We need the top half of the hollow X-shaped body of a toy quadcopter. It closes the body and holds the drives down. Measure from the body's centre at the seam, z up, in mm, with "out" along each diagonal arm.

The lower half meets it at z 0. 1.7 screws come up at 31 and 91 out. At 127.7 out a 1.4 screw passes down through it, clamping a guard that sits at z 6.1 with two toes 2.4 wide, 8.05 either side of the arm. The drive carriers must be held at z 0.9, also on their two braces, 13.1 from the rotor's axis and 70° either side of straight out. With x and y midway between the arms, the shell must also hold down a lamp board on each arm, 71.5 out with its back at z -4.9; the battery door's two hinge pegs, at y -22.6 and reaching x ±13.2, with their tops at z -14.4; and a switch at x 0, y 28.4 to 31.9, with its top at z 0.55.

At 100.9 out a conical motor cap comes through, 13.4 across at z 6.5, with a 14.8 flange 0.8 thick to be trapped. At 114.5 out a 6.5 collar turns. Each arm has a triangular badge from 29.5 to 80 out, 18 wide, with 1.6 pegs at 39 and 62. A 13 dome sits in the centre at z 19.3, with two hooks that snap under an edge 10 lower. Rotor blades sweep down to z 24. Yearly need: 50,000.

The lift on each arm is small, so the skin only has to fill and take knocks. I mould it in polypropylene, 0.7 thick, and let the domed arm section stiffen it. The centre rises to z 20.5, clear of the blades.

Everything this shell must hold down gets a post or rib hanging from the roof. Bosses and ribs end at z 0.9 on the carriers, and a round pad ends at z 7.3 over each cap's flange. The caps then need no screws.

The badges lie in pockets with sloping floors, with holes for their pegs. At the tip a pillar a little over 4 across carries the guard's screw load straight down, and two slots inboard of it take the guard's toes.

A tube under the crown takes the dome. A bridge across it bears the pad for the mould's sprue, so the dome hides the scar. Slots in the arms and pods ventilate the drives.

CAD program (CadQuery, mm):

```python
"""Upper shell."""

import math
import cadquery as cq

arm_turn = 45  # the first arm, from +x; the others follow at right angles
shaft_x = 114.5  # 162 between neighbouring rotors
pod_x = 116
wall, rib_t, draft = 0.7, 0.7, 0.6
play = 0.1  # on each side of a loose seat
outline = [(20.1, 28), (23.5, 23.5), (28, 20.1), (34, 17.5), (43, 15.1), (54, 13), (66, 11), (78, 9.3), (88, 8.5), (96, 9.4), (103, 11.7), (109, 13.6), (pod_x, 14.4)]  # station, half width
waist = outline[1][0]
crown = [(0, 20.4), (12, 19.4), (23, 17.1), (31, 15.4), (45, 13.4), (60, 11.8), (80, 10.3), (98, 9.9), (112, 10.1)]  # station, height
fullness = [(waist, 0, 4.2), (34, 0.42, 3.5), (46, 0.78, 2.9), (61, 0.94, 2.6), (83, 1, 2.6), (99, 1, 2.7), (pod_x, 1, 2.6)]  # station, share of it that the section's top has reached, squareness
skin_lean = 0.03
big_pilot = 1.35
big_boss = 3.4
small_clear = 1.6
small_well = 3.1
root_x, neck_x, tip_x = 31, 91, 127.7  # the three screws of an arm
gate_pad_d = 3.4
vent_x, vent_pitch, vent_w = 53.3, 2.7, 1.3
upper_vent_y, upper_vent_z = 11, 4.2
pod_vent_x, pod_vent_y, pod_vent_z, pod_vent_l, pod_vent_w, pod_vent_turn = 103.2, 12.4, 3.4, 7.2, 4.2, 21
brow_w, brow_h = 1.3, 0.4  # the raised brow over each pod vent
star_x0, star_x1, star_half = 29.5, 81, 9
star_z0, star_z1, star_rim = 15, 10.3, 0.9
star_pegs = (39, 62)
star_peg_d = 1.6
star_peg_l = 2.4
dome_d = 13
dome_seat_z, dome_rim_z = 19.3, 20.5
dome_hook_l = 10
module = 0.4
wheel_teeth = 55
pinion_teeth = 10
gear_centres = module * (wheel_teeth + pinion_teeth) / 2
motor_x = shaft_x - gear_centres
collar_d = 6.5
carrier_t = 0.9
sleeve_top_z = 6.5
brace_r = 13.1
brace_turn = 70
cap_x = motor_x - 0.6  # room for the motor's leads on the inboard side
cap_base_d, cap_top_d, cap_top_z, cap_flange_d, cap_flange_t = 13.4, 9.2, 18.6, 14.8, 0.8
yoke_x = 120
yoke_back_x = 116
yoke_in_r = 6.3
yoke_out_r = 9.8
yoke_z = 6.1
pillar_d = 4.7
toe_w = 2.4
toe_t = 1.2
lens_x = 71.5
lens_z = -6.5
lens_wall = 0.8
lamp_t = 0.8
hinge_y = -22.6
hinge_z = -15.7
hinge_d = 2.6
hinge_out = 13.2
switch_w = 3.7
switch_y = 28.4
switch_z = -1.3


def blend(rows, x):
    """The values at x on a smooth curve through the rows, level at both ends."""
    x = min(max(x, rows[0][0]), rows[-1][0])
    k = max(i for i in range(len(rows) - 1) if rows[i][0] <= x)
    h = rows[k + 1][0] - rows[k][0]
    t = (x - rows[k][0]) / h

    def slope(i, c):
        if i in (0, len(rows) - 1):
            return 0
        p, q = ((rows[j + 1][c] - rows[j][c]) / (rows[j + 1][0] - rows[j][0]) for j in (i - 1, i))
        return math.copysign(min(math.sqrt(p * q), 3 * abs(p), 3 * abs(q)), p) if p * q > 0 else 0

    return [(1 + 2 * t) * (1 - t) ** 2 * rows[k][c] + t * t * (3 - 2 * t) * rows[k + 1][c] + h * t * (1 - t) * ((1 - t) * slope(k, c) - t * slope(k + 1, c)) for c in range(1, len(rows[0]))]


def lean(height, angle=draft):
    return abs(height) * math.tan(math.radians(angle))


def pin(d, z0, z1, x=0, y=0, angle=draft):
    """A post or hole that is d across at z1 and grows toward its root at z0."""
    way = cq.Plane((x, y, z0), (1, 0, 0), (0, 0, z1 - z0)).location
    height = abs(z1 - z0)
    if angle:
        return cq.Solid.makeCone(d / 2 + lean(height, angle), d / 2, height).moved(way)
    return cq.Solid.makeCylinder(d / 2, height).moved(way)


def slab(x0, x1, y0, y1, z0, z1, angle=draft):
    """A rib or pocket that has these sides at z1 and grows toward its root at z0."""
    way = cq.Plane(((x0 + x1) / 2, (y0 + y1) / 2, z0), (1, 0, 0), (0, 0, z1 - z0)).location
    e = lean(z1 - z0, angle)
    rib = cq.Workplane().rect(abs(x1 - x0) + 2 * e, abs(y1 - y0) + 2 * e).extrude(abs(z1 - z0), taper=angle)
    return rib.val().moved(way)


def block(x, y, length, width, z0, z1):
    return slab(x - length / 2, x + length / 2, y - width / 2, y + width / 2, z0, z1, 0)


def rounded_block(length, width, radius, height, taper):
    plan = cq.Sketch().rect(length, width).vertices().fillet(radius)
    return cq.Workplane().placeSketch(plan).extrude(height, taper=taper).val()


def turned(shape, angle):
    return shape.rotate(cq.Vector(0, 0, 0), cq.Vector(0, 0, 1), angle)


def on_arms(*shapes):
    return cq.Workplane().newObject([turned(shape, arm_turn + 90 * k) for k in range(4) for shape in shapes])


def skin_point(x, turn):
    """The skin over the seam: turn runs from 0 at the rim to 1 on the arm's middle."""
    share, power = blend(fullness, x)
    rim, middle = cq.Vector(x, blend(outline, x)[0], 0), cq.Vector(x * share, 0, 0)
    c, s = abs(math.cos(turn * math.pi / 2)), math.sin(turn * math.pi / 2)
    size = (c**power + s**power) ** (-1 / power)
    plan = middle + (rim - middle) * (c * size * (1 - skin_lean * s * size))
    return plan + cq.Vector(0, 0, s * size * blend(crown, plan.Length)[0])


def inner_point(x, turn, inset):
    e = 0.001
    along = skin_point(min(x + e, pod_x), turn) - skin_point(max(x - e, waist), turn)
    across = skin_point(x, min(turn + e, 1)) - skin_point(x, max(turn - e, 0))
    nx, ny, nz = along.cross(across).normalized().toTuple()
    if x == waist:
        nx = ny = (nx + ny) / 2 * (turn < 1)
    return skin_point(x, turn) + cq.Vector(nx * (x < pod_x), ny * (turn < 1), nz * (turn > 0)).normalized() * inset


def skin(inset=0):
    """The upper half of the X-shaped body: eight like flanks and four round pod ends."""
    stations = [waist + (pod_x - waist) * (k / 30) ** 1.1 for k in range(30)] + [pod_x]
    sections = [cq.Edge.makeSpline([inner_point(x, j / 10, inset) for j in range(11)], parameters=list(range(11))) for x in stations]
    loft = cq.Solid.makeLoft([cq.Wire.assembleEdges([section]) for section in sections])
    flank = cq.Workplane(obj=loft).faces("%BSPLINE").val()

    last, foot = sections[-1], cq.Vector(pod_x, 0, 0)
    half_section = cq.Wire.assembleEdges([last, cq.Edge.makeLine(last.endPoint(), foot), cq.Edge.makeLine(foot, last.startPoint())])
    pod = cq.Solid.revolve(cq.Face.makeFromWires(half_section), 180, foot, cq.Vector(pod_x, 0, -1))
    pod_end = cq.Workplane(obj=pod).faces("%REVOLUTION").val()

    hull = cq.Shell.makeShell(on_arms(flank, flank.mirror("XZ"), pod_end).vals())
    rim = cq.Wire.assembleEdges([edge for edge in hull.Edges() if abs(edge.positionAt(0.5).z) < 0.001])
    base = cq.Face.makeFromWires(rim)
    return cq.Solid.makeSolid(cq.Shell.makeShell([*hull.Faces(), base])).fix()


star_slope = (star_z1 - star_z0) / (star_x1 - star_x0)
star_floor = cq.Plane((star_x0, 0, star_z0 - star_rim), (1, 0, star_slope), (-star_slope, 0, 1))
star_floor_z = lambda x: star_z0 - star_rim + star_slope * (x - star_x0)
yoke_mid = (yoke_in_r + yoke_out_r) / 2


def star_prism(grow, sink=0):
    """The outline of a star point, standing on the sloping floor of its pocket."""
    tip_angle = math.atan(star_half / (star_x1 + 1 - star_x0))
    back, tip = star_x0 - grow, star_x1 + 1 + grow / math.sin(tip_angle)
    half = (tip - back) * math.tan(tip_angle)
    above_floor = cq.Workplane(star_floor).workplane(offset=-sink).rect(200, 200).extrude(40)
    return (
        cq.Workplane()
        .polyline([(back, -half), (tip, 0), (back, half)])
        .close()
        .extrude(25)
        .edges("|Z")
        .fillet(0.4 + grow)
        .intersect(above_floor)
        .val()
    )


def guard_seat(grow):
    """The step in the pod's nose that takes the guard's yoke and the roots of its spokes."""
    z = yoke_z - grow
    x, y = yoke_back_x - 2 * play - grow, yoke_out_r + 2 * play + grow
    slot_w = 2 * (yoke_in_r - 2 * play - grow)
    slot = cq.Workplane(origin=(yoke_x - 10, 0, z)).slot2D(20 + slot_w, slot_w).extrude(6)
    well = cq.Workplane(origin=(tip_x, 0, z)).circle(small_well / 2 + wall + 2 * play + grow).extrude(6)
    return (
        cq.Workplane(origin=(0, 0, z))
        .polyline([(x, -y), (x + 12, -y - 7.2), (x + 20, -y - 7.2), (x + 20, y + 7.2), (x + 12, y + 7.2), (x, y)])
        .close()
        .extrude(6)
        .cut(slot)
        .union(well)
        .val()
    )


def cap_cone(grow, top_z):
    slope = (cap_base_d - cap_top_d) / 2 / (cap_top_z - sleeve_top_z)
    height = top_z - sleeve_top_z
    return cq.Solid.makeCone(cap_base_d / 2 + grow, cap_base_d / 2 + grow - slope * height, height, cq.Vector(cap_x, 0, sleeve_top_z))


def arm_vents(y, z):
    """Three slots in each flank of an arm, from y outward and from z away from the seam."""
    return [slab(vent_x + k * vent_pitch - vent_w / 2, vent_x + k * vent_pitch + vent_w / 2, s * (y - 0.5 * k), s * 16, 14, z, 1) for k in (-1, 0, 1) for s in (-1, 1)]


bore_d, ledge_z = dome_d + 2 * play, dome_seat_z - wall
vents = arm_vents(upper_vent_y, upper_vent_z)
pod_vents, brows = [], []
brow_skin = turned(skin(-brow_h), -arm_turn)
for s in (-1, 1):
    place = cq.Location((pod_vent_x, s * pod_vent_y, 0), (0, 0, 1), s * pod_vent_turn)
    downward = cq.Plane((0, 0, 12), (1, 0, 0), (0, 0, -1)).location
    pod_vents.append(rounded_block(pod_vent_l + 0.3, pod_vent_w + 0.3, 1.6, 12 - pod_vent_z, 1).moved(place * downward))
    brow_place = place * cq.Location((0, s * (0.6 - brow_w - pod_vent_w / 2 + 1), pod_vent_z + 1))
    brows.append(rounded_block(pod_vent_l + 1.2, 4, 1.9, 6, 8).moved(brow_place).intersect(brow_skin))
peg_holes = [pin(star_peg_d + 2 * play, star_floor_z(x) + 1, star_floor_z(x) - 3, x, 0, 0) for x in star_pegs]
dome_ledge = pin(bore_d + 0.6, ledge_z - 1, dome_seat_z, angle=0).cut(pin(bore_d - 2.4, 17, 21, angle=0), block(0, 0, 20, 5.2, 17, 21))

outside = (
    cq.Workplane(obj=skin())
    .union(pin(dome_d + 2, 18, dome_rim_z, angle=3))  # rim round the dome
    .union(on_arms(*brows))
    .union(on_arms(pin(pillar_d, 0, yoke_z + 0.5, tip_x, angle=1)))  # carries the guard's screw
    .cut(on_arms(star_prism(play), guard_seat(0), *vents, *pod_vents))
    .cut(on_arms(*peg_holes))
    .cut(pin(bore_d, 22, ledge_z - 0.5, angle=0))
    .union(dome_ledge)
    # bridge under the dome, with the pad for the sprue
    .union(block(0, 0, 2.4, bore_d - 1.2, ledge_z - 1, dome_seat_z))
    .union(pin(gate_pad_d, ledge_z - 1, dome_rim_z, angle=2))
)

# Bosses, and the posts and ribs that hold down lamp boards, braces, door pegs and switch
lamp_top_z = lens_z + lens_wall + lamp_t + 0.15
lamp_post = pin(1.6, 13, lamp_top_z, lens_x)
hinge_posts = [pin(1.6, 20, hinge_z + hinge_d / 2 + play, s * (hinge_out - 0.7), hinge_y) for s in (-1, 1)]
arm = [
    pin(big_boss, 20, 0, root_x).cut(pin(big_pilot - 0.1, -1, 8, root_x)),
    pin(big_boss, 12, carrier_t, neck_x).cut(pin(big_pilot - 0.15, 0, 8.5, neck_x)),
    pin(pillar_d - 0.5, 9, carrier_t, tip_x),
    lamp_post,
    pin(cap_flange_d + 0.2, 12, sleeve_top_z + cap_flange_t, cap_x),
    *(pin(star_peg_d + 1.6, 18, star_floor_z(x) - star_peg_l, x) for x in star_pegs),
    *(slab(brace_r - 1.5, 17, -rib_t / 2, rib_t / 2, 9, carrier_t).moved(cq.Location((shaft_x, 0, 0), (0, 0, 1), s * brace_turn)) for s in (-1, 1)),
]
centre = [
    pin(bore_d + 2 * wall + 0.3, 22, dome_seat_z - dome_hook_l + 0.15),
    slab(-rib_t / 2, rib_t / 2, switch_y + 1, 35, 20, switch_z + switch_w / 2 + play),
    *hinge_posts,
]
room = (
    cq.Workplane(obj=skin(wall))
    .cut(on_arms(star_prism(play + wall, wall), guard_seat(wall)))
    .cut(on_arms(*arm).add(centre))
)

toe_holes = [block(yoke_back_x - 1.5, s * yoke_mid, 2.7, toe_w + 2 * play, yoke_z - 1, yoke_z + toe_t + play / 2) for s in (-1, 1)]  # take the guard's toes
holes = on_arms(
    cap_cone(play, 12),
    pin(collar_d + 0.7, 8, 11, shaft_x),
    pin(small_clear, 0, yoke_z + 0.5, tip_x),
    *toe_holes,
).add(pin(bore_d + 0.04, dome_seat_z - dome_hook_l - 1, ledge_z))

# The ends of the posts that reach below the seam
hanging = on_arms(lamp_post.intersect(slab(60, 80, -5, 5, -20, 0, 0))).add(
    [post.intersect(slab(-20, 20, -30, 0, -20, 0, 0)) for post in hinge_posts]
)

result = outside.cut(room).cut(holes).union(hanging)
```
